Cooling water has to leave a live RF coil for earthed pipework. This part carries the water and keeps the two apart.

- Ends: two compression fittings for 6.35 mm tube, facing each other on one axis. Each takes 15.5 mm of tube up to its stop.
- The distance between the stops is free, up to 86 mm.
- Voltage: 1,100 V at 1.8 MHz from end to end. No more than 15 mA may leak through the water, which is tap water of about 20 ohm·m.
- Water: 4 bar, 1.5 l/min, through a passage of at least 4 mm.
- It stays in place, drained, while the equipment is baked at 150 °C.
- 80 a year, two in each source.

The water itself is the conductor here, so bore and length decide the leak. PFA tube of 6.35 mm with a 0.9 mm wall has a bore of 4.55 mm, just above the 4 mm asked. Cut to 80 mm, the column has 20 x 0.08 / 16.3e-6 = 98 kilohm, and 1,100 V drives 11 mA through it. A 50 mm piece would pass 18 mA and miss the limit.

Of the 80 mm, 31 mm sits in the fittings' sockets.

PFA stands the bake, which nylon or polyurethane tube would not. The pressure is mild: 0.4 x 4.55 / (2 x 0.9) gives about 1 MPa in the wall. The part is stock tube sawn square, with no machined ends, since the ferrules grip the plain outside.

The model, in build123d:

```python
"""Water break."""

from build123d import *

TUBE_D = 6.35
TUBE_WALL = 0.9
TUBE_BORE = TUBE_D - 2 * TUBE_WALL
BREAK_L = 80


def ring(d, bore, z0, z1):
    return [(bore / 2, z0), (d / 2, z0), (d / 2, z1), (bore / 2, z1)]


def closed(outline):
    return Face(Wire.make_polygon([(r, 0, z) for r, z in outline]))


def disc(d, z0, z1, bore=0):
    revolve(closed(ring(d, bore, z0, z1)))


d = TUBE_D
bore = TUBE_BORE
length = BREAK_L

with BuildPart() as part:
    disc(d, 0, length, bore)

result = part.part
```
